When a toy robot folds, this link makes the left leg lie down. It joins a pin on the foot to a crank pin on the pelvis. Positions are (back, up) in mm from the foot pin, robot standing; s runs outboard.

- Foot pin: plastic stud, 4.6 across. Crank pin: steel, 3 across, at (-23, 94.4), entered unseen from the inboard side.
- Gap at both pins: s = 0 to 4.7. Between them, another bar lies at s = 8.1 to 11.1; it is 4.8 wide and runs from an eye 8 across at (-6.3, 12) toward (-14, 34.9). The foot's bracket, s = 4.7 to 7.7, carries the foot pin and that eye, and reaches 4 round the middle of each.
- Folded, a hexagonal shaft 5.8 across its corners comes to (-22.6, 86.7) as seen from the bar, 1.4 off the straight line between the pins.
- Load: 120 N, push or pull.
- Standing, the pins must sit at their true distance under push.
- The shin's slot, s = -2.9 to 12.3, is open at the back up to 27.5 above the foot pin. The bar should hide it from 6 to 20.
- Dry indoor use, 60,000 a year.

A straight bar would run into the hexagonal shaft when folded, so this one hooks round it with a hollow of 4.4 mm radius just below the top eye.

I mould it in acetal, which runs on the steel pin and the plastic stud without bushes. It is 4 mm thick in a 4.7 mm gap. That alone is slender for 120 N of push over 97 mm, so a spine 3.3 mm high runs along its outboard face and stops 0.5 mm short of the other bar. I estimate buckling at about 400 N, to be tested.

The bores are 4.85 and 3.25, each with 0.25 mm of play, and each is set 0.11 mm outward of its pin, so that the play is taken up where the robot stands. A countersink on the inboard side of the top eye finds the crank pin. Low on the back a cross rib 14 mm wide fills the shin's slot from 6 to 20 above the foot pin; the 7.4 mm of slot above it stay open. Standing, the rib passes 0.6 mm behind the other bar and 0.25 mm behind the bracket.

CAD program (build123d, mm):

```python
"""Left leg bar. X runs back, Y up and Z outboard; the foot pin is at (7.5, 51.3), and Z = 0 is the middle of the bar's thickness, at s = 2.3."""

import math
from build123d import *

DRAFT = math.tan(math.radians(1))
BOSS_DRAFT = math.tan(math.radians(0.6))
PLAY = 0.25  # on the diameter of a moulded running fit
FUNNEL = 1
POST_D = 4.6
EYE_D, EYE_R = POST_D + PLAY, 4.3
LEG_BAR_FOOT, LEG_BAR_HIP = (7.5, 51.3), (-15.5, 145.7)
SET_OFF = 0.11
SHIN_SLOT = 7.6
LEG_BAR_FROM = 0.4
LEG_BAR_T = 4
LEG_BAR_BACK = [(6.3, 62, 4), (4.6, 81.5, -6), (-6.4, 141, 5)]  # circles (x, y, radius) that its edges run round; it hooks round the hexagonal shaft
LEG_BAR_FRONT = [(-14.3, 136.9, -4.4), (-3.4, 75, 6), (-5.2, 56, -5.6)]
LEG_BAR_RIB = [(9.1, 57.4), (10.7, 57.4), (10.2, 64), (3.2, 71.4), (2, 70.3), (8.6, 63.3)]
LEG_BAR_SPINE, LEG_BAR_SPINE_H = [(-4.2, 72.5), (-3.9, 128), (-7.1, 128), (-7.4, 76)], 3.3  # with it the bar should buckle at about 400 N, an estimate to be tested
CRANK_PIN_D = 3


def polygon(points):
    """An anticlockwise outline from corners (x, y) or (x, y, radius), to be drawn at a height z with each edge set in by its inset."""
    def drawn(insets, z):
        count = len(points)
        insets = insets * count if len(insets) == 1 else insets
        ways = [(Vector(*points[(k + 1) % count][:2]) - Vector(*points[k][:2])).normalized() for k in range(count)]
        corners, radii, turns = [], [], []
        for k, point in enumerate(points):
            before, after = ways[k - 1], ways[k]
            sine = before.cross(after).Z
            corners.append(Vector(point[0], point[1], z) + (after * insets[k - 1] - before * insets[k]) / sine)
            radius = point[2] if len(point) > 2 else 0
            radii.append(radius and max(radius - math.copysign(1, sine) * min(insets[k - 1], insets[k]), radius / 8))
            turns.append(math.atan2(abs(sine), before.dot(after)) / 2)
        legs = [radius * math.tan(turn) for radius, turn in zip(radii, turns)]
        room = [0.96 * (corners[k] - corners[k - 1]).length / (legs[k] + legs[k - 1] + 1e-9) for k in range(count)]
        legs = [leg * min(1, room[k], room[(k + 1) % count]) for k, leg in enumerate(legs)]
        edges = []
        for k, corner in enumerate(corners):
            start, end = corner - ways[k - 1] * legs[k], corner + ways[k] * legs[k]
            if legs[k]:
                edges.append(Edge.make_tangent_arc(start, ways[k - 1], end))
            edges.append(Edge.make_line(end, corners[(k + 1) % count] - ways[k] * legs[(k + 1) % count]))
        return Wire(edges)
    return drawn


def belt(circles):
    """An anticlockwise outline drawn taut round circles (x, y, radius); a negative radius is a hollow."""
    def drawn(insets, z):
        rounds = [(Vector(x, y, z), radius - insets[0]) for x, y, radius in circles]
        spans = []
        for (a, ra), (b, rb) in zip(rounds, rounds[1:] + rounds[:1]):
            out = (b - a).normalized().rotate(Axis.Z, -math.degrees(math.acos((ra - rb) / (b - a).length)))
            spans.append((a + out * ra, b + out * rb))
        edges = []
        for k, (start, end) in enumerate(spans):
            edges += [Edge.make_tangent_arc(spans[k - 1][1], spans[k - 1][1] - spans[k - 1][0], start), Edge.make_line(start, end)]
        return Wire(edges)
    return drawn


def slab(outline, levels, wall=0.0, draft=DRAFT):
    """A drafted body through levels (z, inset or an inset for each edge); a number alone is its height. With a wall: the room inside, open at the seam."""
    levels = [(0, 0), (levels, 0)] if isinstance(levels, (int, float)) else levels
    base, top = levels[0][0], levels[-1][0]
    count = max(len(inset) if isinstance(inset, (list, tuple)) else 1 for _, inset in levels)
    rows = [(z, [v + draft * abs(z - base) for v in (inset if isinstance(inset, (list, tuple)) else [inset] * count)]) for z, inset in levels]
    if wall:
        facets = [[(a[0], a[1][k], (b[1][k] - a[1][k]) / (b[0] - a[0])) for a, b in zip(rows, rows[1:])] for k in range(count)]
        heights = [base - 1] + [z - wall * (z - base) / (top - base) for z, _ in rows[1:]]
        rows = [(z, [max(v + slope * (z - z0) + wall * math.hypot(1, slope) for z0, v, slope in edge) for edge in facets]) for z in heights]
    return Solid.make_loft([outline(insets, z) for z, insets in rows], ruled=True)


def rod(at, d, z0, z1):
    return Solid.make_cylinder(d / 2, abs(z1 - z0), Plane((*at[:2], min(z0, z1)), x_dir=(0.8, 0.6, 0)))


def funnel(at, d, mouth, way, size=FUNNEL):
    """A countersink that narrows to d, going in from its mouth along way."""
    return Solid.make_cone(d / 2 + size, d / 2, size, Plane((*at[:2], mouth), z_dir=(0, 0, way)))


def set_off(bore, other, by=SET_OFF):
    """A bore's middle, moved toward another point."""
    return tuple(Vector(bore) + (Vector(other) - Vector(bore)).normalized() * by)[:2]


edge = [(*LEG_BAR_FOOT, EYE_R), *LEG_BAR_BACK, (*LEG_BAR_HIP, EYE_R - 0.4), *LEG_BAR_FRONT]
middle = LEG_BAR_FROM + LEG_BAR_T / 2
with BuildPart() as bar:
    add([slab(belt(edge), [(0, 0), (side * LEG_BAR_T / 2, 0)]) for side in (1, -1)])
    add([slab(polygon(LEG_BAR_RIB), [(0, 0), (middle + side * (SHIN_SLOT - 0.6), 0)], draft=BOSS_DRAFT) for side in (1, -1)])
    add(slab(polygon(LEG_BAR_SPINE), [(LEG_BAR_T / 2 - 0.1, 0), (LEG_BAR_T / 2 + LEG_BAR_SPINE_H, [0, 4, 0, 4])]))
    low, top = set_off(LEG_BAR_FOOT, LEG_BAR_HIP, -SET_OFF), set_off(LEG_BAR_HIP, LEG_BAR_FOOT, -SET_OFF)
    add([rod(low, EYE_D, -5, 5), rod(top, CRANK_PIN_D + PLAY, -5, 5), funnel(top, CRANK_PIN_D + PLAY, -LEG_BAR_T / 2, 1)], mode=Mode.SUBTRACT)

result = bar.part
```
